Two linear motor coils have to hang under a moving machine table. This bracket joins them to it.

Datum: the middle of the bracket's top face line on the table's underside, x along the travel. The table has M8 clearance holes on that line at x = ±60 and ±180. The coils' mounting face is upright, parallel to the travel and 20 mm beside the line. Each coil is 240 mm long, and they stand end to end about x = 0. Their M6 threads, 12 mm deep, are 29 mm below the table at x = ±30, ±90, ±150 and ±210. Each coil's lead leaves the middle of its back, at x = ±120 on the same level.

Together they push 1200 N at peak, either way. The thrust acts at the middle of the channel's magnets, 81 mm beside the line on the coils' side. The bed's deck is 62 mm below the table. The coils run warm. Ten a year.

The coils run in a narrow magnet channel, so their common mounting face must be straight and square to the table. One solid bar does this better than two separate brackets. It is milled from 6061, which also leads the coils' heat away.

The bar is 480 mm long, the length of both coils, 40 mm wide and 46 mm high. It ends 16 mm above the deck.

Eight 6.6 mm holes cross it for the coils' M6 screws. With the 40 mm width, M6 x 50 screws reach 10 mm into the coils. Two 12 mm holes let the leads out through the back.

Four M8 threads in the top are 18 mm deep. Their drills stop at about 22 mm, above the cross holes, which begin at 25.7 mm. At peak each M8 joint passes 300 N along the travel. The thrust acts 29 mm below the table, and over the 360 mm between the outer screws this adds less than 100 N. It also acts 81 mm beside the screws' line. This turns the bar with 97 N m and adds 243 N across the travel at each outer screw, so these joints pass 386 N. An M8 screw tightened to 20 N m clamps with about 12 kN, and at a friction of 0.15 this holds 1.8 kN.

The part in CadQuery (millimetres):

```python
"""Bracket for the coils of the machine's Y axis, whose travel is x here.

The origin is the middle of the top edge on the coils' side: the coils' mounting face is y = 0,
and the line of the M8 screws, the brief's datum, is y = -20. The table's underside is z = 0.
"""

import cadquery as cq

# ISO 261, ISO 273
M6_CLEAR = 6.6
M8_PITCH = 1.25
M8_CORE = 6.8

guide_high = 48
motor_h = 48
coil = 240
coils = 2
bracket_l = 480
bracket_w = 40
bracket_h = 46
bolt = 8
cable = 12

SEAT_H = 14
Y_TRACK_SEAT_H = 9

drop = SEAT_H + guide_high - Y_TRACK_SEAT_H - motor_h / 2  # from the bracket's top to the middle of the coil
depth = 2 * bolt + 2
pilot_depth = depth + 3 * M8_PITCH  # How deep the drill goes before a blind hole is tapped

result = (
    cq.Workplane("XY")
    .box(bracket_l, bracket_w, bracket_h)
    .translate((0, -bracket_w / 2, -bracket_h / 2))
    # coil screws and cables
    .faces("<Y")
    .workplane(origin=(0, 0, -drop))
    .rarray(coil / 4, 1, 4 * coils, 1)
    .hole(M6_CLEAR)
    .rarray(coil, 1, coils, 1)
    .hole(cable)
    # tapped holes in the top
    .faces(">Z")
    .workplane(origin=(0, -bracket_w / 2, 0))
    .rarray(coil / 2, 1, 2 * coils, 1)
    .hole(bolt, depth)
    .rarray(coil / 2, 1, 2 * coils, 1)
    .hole(M8_CORE, pilot_depth)
)
```
